- Four of these hold the plastic hood of a demolition machine to the steel lid of its oil tank.
- Datum: the lid's top face, at the machine's centre plane.
- The lid ends 258 mm from that plane.
- The hood's inner face is 304 mm out at a height of 26 mm, and leans inward by 3° as it rises. An M8 screw comes through it there, square to the face, into a hexagonal weld nut, DIN 929 M8, on the back of the bracket. The screw runs in a steel sleeve, 12 mm outside and 8.4 mm inside, which stands in a 12.5 mm hole of the hood and lands on the bracket.
- Lid screws with heads of 10.5 mm diameter stand 244 mm out, the nearest 33 mm to one side of the bracket's middle.
- Load: 125 N in any direction, a quarter of a 5 kg hood shaken at 10 g.
- 600 a year.

The hood stands 46 mm beyond the lid, so the bracket has to reach out and then turn up. A bent strip does both. It is 4 mm S235, which welds to the lid, laser-cut 30 mm wide so that it passes between the lid's screws.

The foot starts 225 mm out. That puts 33 mm of it on the lid for welding, and the rest spans the gap. The upright follows the hood's 3° lean, so the bend is 93° and the screw pulls the faces flat together without straining the plastic. It rises 40 mm, 14 mm past the screw, to back the nut. The 9 mm hole clears the screw, but can't allow for the hood's tolerance, since the nut is welded on. The only slack is at the sleeve: 0.2 mm each way round the screw and 0.25 mm in the hood, 0.45 mm in all. So a jig must hold the brackets by their nuts while they are welded to the lid.

The hexagonal nut can't seat on this hole: its locating collar is 10.5 mm across, 1.5 mm too wide. A hole for the collar would halve the sleeve's seat, from 1.5 mm wide to 0.75 mm. So the hole stays at 9 mm, and the machine's designer is asked to change the nut for a square one without a collar, DIN 928 M8. That is 14 mm across, which leaves 8 mm of the strip on each side. With no collar to centre it, it needs a pin through hole and thread while it is welded on.

Under the hood's load the foot bends most at the lid's edge, 53 mm in a straight line from the screw: at worst 125 × 53 / 80 = 83 MPa.

The model, in FreeCAD:

```python
"""Hood bracket. The origin is on the machine's centre plane, 595.7 mm under the lid's top face; y points out to the hood and z up."""

import math
import FreeCAD as App
import Part
from FreeCAD import Vector

CLEAR = {4: 4.5, 5: 5.5, 6: 6.6, 8: 9, 10: 11, 12: 13.5, 16: 17.5}
SKIN = 4
DRAFT = 3
HOOD_LOW = 440
HOOD_SHOULDER = ([(-600, 380), (10, 380), (-260, 690, 300), (-570, 755, 60)], 318, 50)
HOOD_SCREW_Z = 622
BRACKET_T = 4
BRACKET_W = 30
TANK_Y = 250
TANK_TOP = 580
LID_T = 6
TANK_RIM_T = 8
TANK_GASKET_T = 2
TANK_SQUEEZE = 0.3
LID_Z = TANK_TOP + TANK_RIM_T + TANK_GASKET_T - TANK_SQUEEZE + LID_T


def hood_side(half, z, wall=0):
    """Where a leaning side of the hood is at a height."""
    return half - wall / math.cos(math.radians(DRAFT)) - (z - HOOD_LOW) * math.tan(math.radians(DRAFT))


wall = [Vector(-BRACKET_W / 2, hood_side(HOOD_SHOULDER[1], z, SKIN), z) for z in (LID_Z, HOOD_SCREW_Z + 14)]
out = Vector(0, math.cos(math.radians(DRAFT)), math.sin(math.radians(DRAFT)))  # square to the hood's side

# The bend turns from the lid up to the leaning wall
r_in = 1.5 * BRACKET_T
r_out = r_in + BRACKET_T
turn = math.radians(90 + DRAFT)
centre = wall[0] + Vector(0, -r_out * math.tan(turn / 2), r_out)


def bend(r):
    return [centre + Vector(0, r * math.sin(a), -r * math.cos(a)) for a in (0, turn / 2, turn)]


outer = bend(r_out)
inner = bend(r_in)
foot = Vector(-BRACKET_W / 2, TANK_Y - 25, LID_Z)
foot_top = foot + Vector(0, 0, BRACKET_T)
wall_top = wall[1] - out * BRACKET_T

section = Part.Wire([
    Part.LineSegment(foot, outer[0]).toShape(),
    Part.Arc(*outer).toShape(),
    Part.LineSegment(outer[2], wall[1]).toShape(),
    Part.LineSegment(wall[1], wall_top).toShape(),
    Part.LineSegment(wall_top, inner[2]).toShape(),
    Part.Arc(*inner[::-1]).toShape(),
    Part.LineSegment(inner[0], foot_top).toShape(),
    Part.LineSegment(foot_top, foot).toShape(),
])
bracket = Part.Face(section).extrude(Vector(BRACKET_W, 0, 0))

screw = Vector(0, hood_side(HOOD_SHOULDER[1], HOOD_SCREW_Z), HOOD_SCREW_Z)
hole = Part.makeCylinder(CLEAR[8] / 2, 3 * SKIN, screw - out * (3 * SKIN), out)  # for a weld nut without a collar; a wider hole would rob the sleeve of its seat

result = bracket.cut(hole)
Part.show(result)
```
